This part joins a vacuum chamber's barrel to its removable lid and carries the chamber in a machine frame. Sixty are needed a year.

Requirements, from the barrel's axis:
- Barrel: 450 mm inside, 458 mm outside, rolled, so not quite round. The joint must be gas-tight from inside.
- Lid: flat, with an FKM O-ring 456.06 x 5.33 mm. Air presses it down with 17.6 kN, metal to metal. Four M6 screws on 350 x 504 mm locate and hold it, and the chamber is hoisted by it.
- Frame: two cool rails, 480 mm apart inside. Four 9 mm holes in each at 135 mm pitch, rows 504 mm apart, for M6 screws with nuts on disc springs, which let them slide.
- Nothing stands above the lid face.
- The O-ring must stay put with the lid off and be testable with helium from outside.
- Bakes reach 150 °C.
- Room: 600 mm square. Keep it light; the whole chamber may weigh 40 kg.

The plate is 304L, 530 mm square and 8 mm thick. It starts as a laser blank bored for the barrel; the face, groove and holes are machined after welding, so weld distortion does not reach the seal.

The groove's 465 mm inner wall stretches the O-ring 2%, which holds it. At 7.2 wide and 4 deep, the groove squeezes the cord 24% and leaves 4 mm of plate below. A 1.5 x 1 mm channel from its outer side to the edge lets helium in.

Underneath, a 459 mm counterbore, 2 deep, locates the barrel; its 1 mm lead-in draws the rolled ring round. The plate's 450 mm bore then meets the barrel's flush for an inside weld.

Eight 6.6 mm holes are countersunk to 14 mm, so the heads lie below the face. The end screws move about 0.7 mm in a bake, within the 1.5 mm the rail holes allow. Four M6 threads take the lid screws.

The part in build123d (millimetres):

```python
"""Top flange."""

from build123d import *

BORE = 450
WALL = 4
FLANGE_SIDE, FLANGE_T = 530, 8
CORNER_R, HAND_EDGE = 2, 0.5  # the chamber is carried by this plate
SEAT_D, SEAT_DEPTH, SEAT_LEAD = BORE + 2 * WALL + 1, 2, 1  # counterbore with a lead-in that draws the rolled shell round
GROOVE_ID, GROOVE_W, GROOVE_DEPTH = 465, 7.2, 4  # for the lid's O-ring, AS568-387 (456.06 x 5.33): 2% stretch, 24% squeeze
LEAK_W, LEAK_DEPTH = 1.5, 1  # helium test channel from the far edge to the air side of the O-ring
EDGE = 0.3  # edge break
ROW_Y = FLANGE_SIDE / 2 - 13
BOLTS_A_ROW, BOLT_PITCH = 4, 135
BOLT_D, SINK_D = 6.6, 14
LID_PITCH = 350
LID_THREAD = 6  # M6 for the screws that locate and hold the lid, 7 deep at most; the chamber is hoisted by its lid
ON_BASE = (Align.CENTER, Align.CENTER, Align.MIN)

with BuildPart() as flange:
    Box(FLANGE_SIDE, FLANGE_SIDE, FLANGE_T, align=ON_BASE)
    chamfer(flange.edges().filter_by(Plane.XY), HAND_EDGE)
    with BuildSketch():
        RectangleRounded(FLANGE_SIDE, FLANGE_SIDE, CORNER_R)
    extrude(amount=FLANGE_T, mode=Mode.INTERSECT)
    Hole(BORE / 2)
    Cylinder(SEAT_D / 2, SEAT_DEPTH, align=ON_BASE, mode=Mode.SUBTRACT)
    chamfer(flange.faces().sort_by(Axis.Z)[0].inner_wires()[0].edges(), SEAT_LEAD)
    face = Plane.XY.offset(FLANGE_T)
    with BuildSketch(face):
        Circle(GROOVE_ID / 2 + GROOVE_W)
        Circle(GROOVE_ID / 2, mode=Mode.SUBTRACT)
    extrude(amount=-GROOVE_DEPTH, mode=Mode.SUBTRACT)
    chamfer(flange.edges().filter_by(GeomType.CIRCLE).group_by(Axis.Z)[-1], EDGE)
    with BuildSketch(face), Locations((0, (GROOVE_ID + GROOVE_W) / 2)):
        Rectangle(LEAK_W, (FLANGE_SIDE - GROOVE_ID) / 2, align=(Align.CENTER, Align.MIN))
    extrude(amount=-LEAK_DEPTH, mode=Mode.SUBTRACT)
    with Locations(face):
        with GridLocations(BOLT_PITCH, 2 * ROW_Y, BOLTS_A_ROW, 2):
            CounterSinkHole(BOLT_D / 2, SINK_D / 2, counter_sink_angle=90)
        with GridLocations(LID_PITCH, 2 * ROW_Y, 2, 2):
            Hole(LID_THREAD / 2)

result = flange.part
```
